- Closes the frame of a lift carriage against racking. Datum: the opening's lower edge and its middle.
- The opening is 420 mm wide between two side plates and 330 mm high between two cross beams.
- Side rollers push the frame's top one way and its bottom the other, with up to 41 kN, reversing.
- Three levers pass through: at the middle and 200 mm to each side, each 12 mm thick and 16 mm high.
- They turn on a shaft 97 mm above the lower edge and 62 mm in front of the web's middle plane, from level to 15° upward. They must never touch.
- A 5 mm cable passes beside each outer lever, 186 mm from the middle and 110 mm above the lower edge.
- Two rope sockets, each 24 mm wide, stand on the lower beam 165 mm to each side of the middle. Their backs are 6 mm in front of the web's middle plane. From each, a 10 mm rope rises 17 mm in front of that plane, through a 17.5 mm hole in the upper beam.
- Twelve a year, for indoor service.

A plate that fills the opening carries racking as shear; the open frame would have to carry it by bending its corners. I laser-cut it from 10 mm S355, 420 × 330 mm, and weld it all round. The rope sockets stand only 1 mm in front of it, and the rope holes in the upper beam begin only 3 mm in front, so its lower and upper edges are bevelled and welded through from behind, and the front is ground flush at the sockets and holes.

The levers need openings. I use 64 mm rounds, 105 mm above the lower edge, because a whole round leaves no corners for cracks. The middle one is whole. The outer two are centred on the plate's edges, so they become half rounds that also interrupt the side welds. Each leaves two corners at its side plate, where a crack would start first, so the weld is carried round the plate's edge there.

A raised lever reaches about 26 mm above its shaft's height at the web. The outer openings still leave over 7 mm to the web there, 4 mm to the side plates and about 5 mm round the cables. At hole level 420 − 128 = 292 mm of width remains, so 41 kN gives 41,000 / 2920 = 14 MPa.

The model, in build123d:

```python
"""Shear web. Welded all round between side plates and cross beams; the trip levers reach through it. y is up, and the opening's lower edge lies at y = 590."""

from build123d import *

SIDE_X = 210
CROSS_W = 140
CROSS_ZS = (520, 990)
SHEAR_T = 10
LEVER_HOLE = 64
BRAKE_Z = 700
TRIP_W = 16
TRIP_LIFT = 26
TRIP_Z = BRAKE_Z - TRIP_LIFT / 2


def both(size, middle=0):
    return middle - size / 2, middle + size / 2


def block(xs, ys, zs, mode=Mode.ADD):
    with Locations([tuple(sum(v) / 2 for v in (xs, ys, zs))]):
        Box(*(abs(v[1] - v[0]) for v in (xs, ys, zs)), mode=mode)


def through(d, points=((0, 0),)):
    with Locations(list(points)):
        Hole(d / 2)


with BuildPart() as p:
    block(both(2 * SIDE_X), (CROSS_ZS[0] + CROSS_W / 2, CROSS_ZS[1] - CROSS_W / 2), (0, SHEAR_T))
    through(LEVER_HOLE, [(x, TRIP_Z + TRIP_W / 2) for x in (SIDE_X, 0, -SIDE_X)])

result = p.part
```
